This block spreads the heat of a 1000 W tubular element into the work plate of a wafer hot plate. It works at 305 °C, the element at 355 °C. Datum: centre of the underside, z up.

- Above: a flat plate, 205 mm square, with M5 threads at (±35, -70), (±70, -35), (±35, 0), (±70, 35) and (±35, 70). M5 × 16 socket screws come from below, each on a 1 mm washer and a 1.1 mm spring. The heads must not stand proud.
- Element: 8 mm, in straight runs at x = ±17.5, ±52.5 and ±87.5, joined at y = ±52.5 and ±87.5 with 15 mm bends. Its tails turn down at (±17.5, -17.5).
- Below: M6 shoulder screws, 11 mm of thread, at (±70, 0) and (0, ±70).
- Also below: probe adapter M8x1 at (0, -8), cut-out on M3 at (0, 4) and (0, 28), earth M4 at (0, -24).

300 a year.

Aluminium conducts well, and cast tooling plate stays flat when it is cut deeply. The block is milled from it, 205 mm square and 12 mm thick. Casting the element in would need a mould for only 300 a year.

The element lies in cement in a groove 8.6 mm wide and 8.2 mm deep. That puts it 0.2 mm below the face, so the work plate seats on the block and not on the tube. The floor under the groove is 3.8 mm. A 0.5 mm lead-in helps the bent tube enter. Two slots 10 mm wide and 25 mm long give the tails room for their 15 mm bend.

The plate screws sit in counterbores 12 mm wide and 7.2 mm deep, which take washer, spring and head with 0.1 mm left. Each lies midway between runs, 7.2 mm from the groove. The M6 holes go through; 11 mm of thread stops 1 mm below the top face.

The model, in build123d:

```python
"""Heater block."""

from build123d import *

FLIP = Rot(180, 0, 0)
CLEAR = {3: 3.4, 4: 4.5, 5: 5.5}  # clearance hole by thread
MOUNT_R = 70
PLATE_W = 205
PLATE_R = 4
BLOCK_T = 12
PLATE_SCREWS = [(s * x, y) for s in (-1, 1) for x, y in ((35, -70), (70, -35), (35, 0), (70, 35), (35, 70))]
CBORE_D = 12
CBORE_H = 7.2
ELEMENT_D = 8
ELEMENT_PITCH = 35
ELEMENT_R = 15
GROOVE_W, GROOVE_H, GROOVE_LEAD, TAIL_SLOT = 8.6, 8.2, 0.5, 10  # the element lies below the face, in cement
PROBE_AT = (0, -8)
CUTOUT_AT = (0, 16)
CUTOUT_PITCH = 24
EARTH_AT = (0, -24)
MOUNTS = [(x * MOUNT_R, y * MOUNT_R) for x, y in ((1, 0), (0, 1), (-1, 0), (0, -1))]
TAILS = [(s * ELEMENT_PITCH / 2, -ELEMENT_PITCH / 2) for s in (-1, 1)]
CUTOUT_SCREWS = [(CUTOUT_AT[0], CUTOUT_AT[1] + s * CUTOUT_PITCH / 2) for s in (-1, 1)]


def meander():
    """Corners of the element's path, from one tail to the other."""
    half = [(0.5, -0.5), (0.5, 1.5), (1.5, 1.5), (1.5, -1.5), (0.5, -1.5), (0.5, -2.5), (2.5, -2.5), (2.5, 2.5)]
    return [(x * ELEMENT_PITCH, y * ELEMENT_PITCH) for x, y in half + [(-x, y) for x, y in reversed(half)]]


# The element is cemented into a groove of cast plate instead of being cast in
with BuildPart() as block:
    with BuildSketch():
        RectangleRounded(PLATE_W, PLATE_W, PLATE_R)
        with Locations(TAILS), Locations((0, ELEMENT_R / 2)):
            SlotCenterToCenter(ELEMENT_R, TAIL_SLOT, rotation=90, mode=Mode.SUBTRACT)
    extrude(amount=BLOCK_T)
    with BuildLine(Plane.XY.offset(BLOCK_T)) as path:
        FilletPolyline(*meander(), radius=ELEMENT_R)
    with BuildSketch(Plane((*TAILS[1], BLOCK_T), x_dir=(0, 0, 1), z_dir=(0, 1, 0))):
        RectangleRounded(2 * GROOVE_H, GROOVE_W, ELEMENT_D / 2)
        RegularPolygon(GROOVE_W / 2 + GROOVE_LEAD, 4)  # lead-in
    sweep(path=path.wire(), mode=Mode.SUBTRACT)
    for places, thread in ((MOUNTS, 6), ([EARTH_AT], 4), (CUTOUT_SCREWS, 3), ([PROBE_AT], 8)):
        with Locations(places):
            Hole(thread / 2)
    with Locations([Pos(p) * FLIP for p in PLATE_SCREWS]):
        CounterBoreHole(CLEAR[5] / 2, CBORE_D / 2, CBORE_H)

result = block.part
```
